Staff draw a server power supply out of its bay by a handle on the outer face.

Requirements, with the datum midway between the two fixing points on that face:
- Fixing: two M3 screws come out of the face 32 mm apart, one above the other, and stand out 5.6 mm.
- Load: a 100 N pull straight outward, by a hooked finger.
- To the right, a mains plug's side starts 7 mm from the line of the screws.
- A cord strap 10 mm wide is wound round the grip while no cord is plugged in.
- Reach: at most 45 mm from the face, strap included; the strap adds up to 7 mm outside the grip.
- Indoor use in warm exhaust air, handled with bare hands.
- 200,000 a year.

A U of round rod answers all of this with one piece: two legs for the screws and a smooth grip for finger and strap. It is soft steel, 6 mm across, cut, bent, tapped and coated black.

The thread sets the diameter. Round an M3 hole a 6 mm rod keeps 1.5 mm of wall; a 4 mm rod would keep 0.5. Bending is mild: 100 N in the middle of a 32 mm span gives 800 N·mm / 21.2 mm³ = 38 MPa.

The grip's centre stands 28.5 mm out, so the rod ends at 31.5 and the strap at about 38. That leaves 25.5 mm behind the bare grip, 18.5 behind the strap and 26 mm between the legs, enough for one finger. The bends have a 7.5 mm centreline radius, which leaves 21 mm of straight leg. The threads are 8 mm deep in 10 mm holes, so they stay clear of the bends.

The part in OpenSCAD (millimetres):

```openscad
// Handle.

$fn = 96;

M3 = 3;
M3_CORE = 2.5;
FAN_PITCH = 32;
ROD = 6;
HANDLE_OUT = 28.5;
HANDLE_R = 7.5;
HANDLE_TAP = 8;
eps = 0.01;

z = FAN_PITCH / 2;

module leg() {
    translate([0, 0, z])
        rotate([90, 0, 0])
            cylinder(d = ROD, h = HANDLE_OUT - HANDLE_R + eps);
}

module bend() {
    translate([0, -HANDLE_OUT + HANDLE_R, z - HANDLE_R])
        rotate([90, 0, 90])
            rotate([0, 0, 90])
                rotate_extrude(angle = 90)
                    translate([HANDLE_R, 0])
                        circle(d = ROD);
}

module grip() {
    translate([0, -HANDLE_OUT, 0])
        cylinder(d = ROD, h = 2 * (z - HANDLE_R + eps), center = true);
}

module end_hole(d, depth) {
    translate([0, eps, z])
        rotate([90, 0, 0])
            cylinder(d = d, h = depth + eps);
}

module handle() {
    difference() {
        union() {
            grip();
            for (side = [0, 1])
                mirror([0, 0, side]) {
                    leg();
                    bend();
                }
        }

        for (side = [0, 1])
            mirror([0, 0, side]) {
                end_hole(M3, HANDLE_TAP);
                end_hole(M3_CORE, HANDLE_TAP + 2);
            }
    }
}

handle();
```
